- Hangs a small gear motor under the cover of a dry housing.
- Datum: motor axis and motor front face.
- Motor: can 25 mm across; front boss 7 mm across, 2.5 long; two M3 threads 8.5 mm either side of the axis. Mass 94 g.
- Cover: two bosses end 20.2 mm above the axis, at 18 mm either side and 5.5 mm behind the face. They take 2.9 mm screws driven from below, past the motor.
- In front of the motor a disc turns: its hub, 9 mm across, starts at 4.2 mm and its back lies at 6.7 mm.
- Reaction torque up to 0.15 N m, either way. The disc puts no axial pull on the motor.
- Dry, warm air. 60,000 a year.

The disc leaves 6.7 mm in front of the motor, and the M3 heads need 2.4 mm of that. A face plate 2.6 mm thick keeps them 1.7 mm clear. A hole of 7.1 mm takes the motor's boss and centres it.

At the top the plate turns back into a shelf 42 mm wide, which bears on the cover's bosses. It lies 5 mm above the can. At 18 mm out, the screw heads clear the can by 2.7 mm, so a driver reaches them from below.

The worst torque loads the two screws with 150 / 36 = 4 N each, so stiffness and a true axis matter more than strength. Glass-filled nylon gives both in one moulding, where a steel angle would need cutting and bending.

CAD program (CadQuery, mm):

```python
"""Motor bracket. A plate for the gear motor's face, with a shelf that is screwed under the cover.
The y axis is the motor's axis and z is up; the motor's front face lies at y = 59.5, and the disc beyond it."""

import math
import cadquery as cq

SIDES = (-1, 1)  # left, right
TILT = 30
WALL = 2.6
CLEAR_D = 3.3
RING_TEETH = 80
PINION_TEETH = 17
PINION_TURN = 188
MOTOR_FACE = 59.5
BRACKET_W, BRACKET_EAR, BRACKET_Y = 32, 18, 54

top = BRACKET_W - (RING_TEETH - PINION_TEETH) / 2 * math.sin(math.radians(PINION_TURN - TILT))
face = cq.Workplane("XZ", origin=(0, MOTOR_FACE, 0))

plate = (
    face.polyline([
        (-14, -13),
        (14, -13),
        (BRACKET_EAR + 3, top - 4),
        (BRACKET_EAR + 3, top),
        (-BRACKET_EAR - 3, top),
        (-BRACKET_EAR - 3, top - 4),
    ])
    .close()
    .extrude(-WALL)
    .edges("|Y and <Z")
    .fillet(8)
)

shelf = (
    cq.Workplane("XZ", origin=(0, MOTOR_FACE, top + (1 - WALL - 0.05) / 2))
    .rect(2 * (BRACKET_EAR + 3), WALL + 1.05)
    .extrude(MOTOR_FACE - BRACKET_Y + 4, taper=0.55)
    .intersect(cq.Workplane("XY").box(60, 70, top, centered=(True, False, False)))
)

bracket = (
    plate.union(shelf)
    .copyWorkplane(face)
    .pushPoints([(0, 0)])
    .hole(7.1)
    .copyWorkplane(face)
    .pushPoints([(-8.5, 0), (8.5, 0)])
    .hole(3.4)
    .copyWorkplane(cq.Workplane("XY", origin=(0, BRACKET_Y, top)))
    .pushPoints([(way * BRACKET_EAR, 0) for way in SIDES])
    .hole(CLEAR_D)
)

result = bracket
```
